- 2,000 a year, for a two-finger escapement. The plate forms the front wall of both finger guides and the running floor of the interlock.
- Datum: middle of the body's finger end, on the fingers' front plane; z toward the head, height toward the cover.
- It lies in a notch 20 mm wide and 31.2 mm long, with 3.2 mm corner radii at the head. The cover's inner face is 4.9 mm above and must hold it down.
- Finger slots: 4.2 mm wide, at x ±4.35.
- Through it pass a fixed 3 mm pin at x 0, z 5, and two 2.5 mm pins at x ±7, moving from z 15.5 to 23.7.
- A 2.4 mm thick cam and rollers move above it, between z 1.8 and 27.5.
- A locked finger leans on it with about 9 N.
- The space above must breathe to the outside at the finger end.

The 4.9 mm between fingers and cover has to hold both this plate and a 2.4 mm cam. I make the plate 2.3 mm thick, which leaves 2.6 mm, or 0.1 mm each side of the cam. At both ends a bar 1.5 mm wide rises the full 4.9 mm, so the cover presses the plate down without touching what moves between the bars.

It is milled from 6061 bar and hard anodised, since steel fingers rub on it. The outline, 19.8 x 31.1 mm, drops into the notch with 0.1 mm to spare on each side and at the head.

The moving pins get slots 3 mm wide that clear them by 0.5 mm at the ends of travel. The fixed pin passes through a 3.1 mm hole, so it locates the plate without jamming it. A notch 2 x 1 mm in the lower bar lets the chamber breathe.

CAD program (CadQuery, mm):

```python
"""Guide plate. Closes the finger slots with its face z = 0; the cover bears on its two bars, and cam and rollers run between them.

Here y runs toward the head, as z does in the brief, and z is the height toward the cover.
"""

import cadquery as cq

THICK = 20.8
FRONT = -THICK / 2
CORNER_R = 0.3
LEAD = 0.3  # lead-in chamfers
COVER_T = 2.8
STEP = FRONT + COVER_T
STROKE = 8
TRAVEL = STROKE + 0.2  # 0.2 over the stroke, for the play between a finger and its drive
FINGER_Y = 0.7
SLOT_T = 6.8
SLOT_FRONT = FINGER_Y - SLOT_T / 2
FINGER_TOP = 22.6
LUG_TOP = 17.8
LUG_T = 4.6
END_GAP = 0.4  # over the lug and the tail of a withdrawn finger
SLOT_TOP = FINGER_TOP + TRAVEL + END_GAP
ROOM_R = 3.2
PLATE_W, PLATE_T, PLATE_BAR = 20, 2.3, 1.5  # guide plate
PLATE_SLOT, PLATE_SLOT_L = 3, TRAVEL + 0.5  # its slots clear the pins by 0.5 at the stops
PLATE_PLAY = 0.1
VENT_W, VENT_DEEP = 2, 1  # the cam chamber breathes through this notch in the lower bar
PIN_X = 7
PIN_Z = LUG_TOP - LUG_T / 2
PIVOT_D = 3
PIVOT_Z = 5
PLATE_HOLE = PIVOT_D + PLATE_PLAY
SIDES = (-1, 1)

length = SLOT_TOP - PLATE_PLAY
height = SLOT_FRONT - STEP

plate = (
    cq.Workplane("XY")
    .box(PLATE_W - 2 * PLATE_PLAY, length, height, centered=(True, False, False))
    .edges("|Z and >Y")
    .fillet(ROOM_R)
    .edges("|Z and <Y")
    .fillet(2 * CORNER_R)
    .faces("<Z")
    .edges()
    .chamfer(LEAD)
)

chamber = (
    cq.Workplane("XY", origin=(0, length / 2, PLATE_T))
    .rect(PLATE_W, length - 2 * PLATE_BAR)
    .extrude(height)
)
slots = (
    cq.Workplane("XY")
    .pushPoints([(side * PIN_X, PIN_Z + TRAVEL / 2) for side in SIDES])
    .slot2D(PLATE_SLOT_L + PLATE_SLOT, PLATE_SLOT, 90)
    .extrude(PLATE_T)
)
vent = cq.Workplane("XY", origin=(0, 0, height - VENT_DEEP)).box(
    VENT_W, PLATE_BAR, VENT_DEEP, centered=(True, False, False)
)
plate = plate.cut(chamber).cut(slots).cut(vent)

result = (
    plate.faces("<Z")
    .workplane(origin=(0, PIVOT_Z, 0))
    .cskHole(PLATE_HOLE, PLATE_HOLE + 2 * LEAD, 90)
)
```
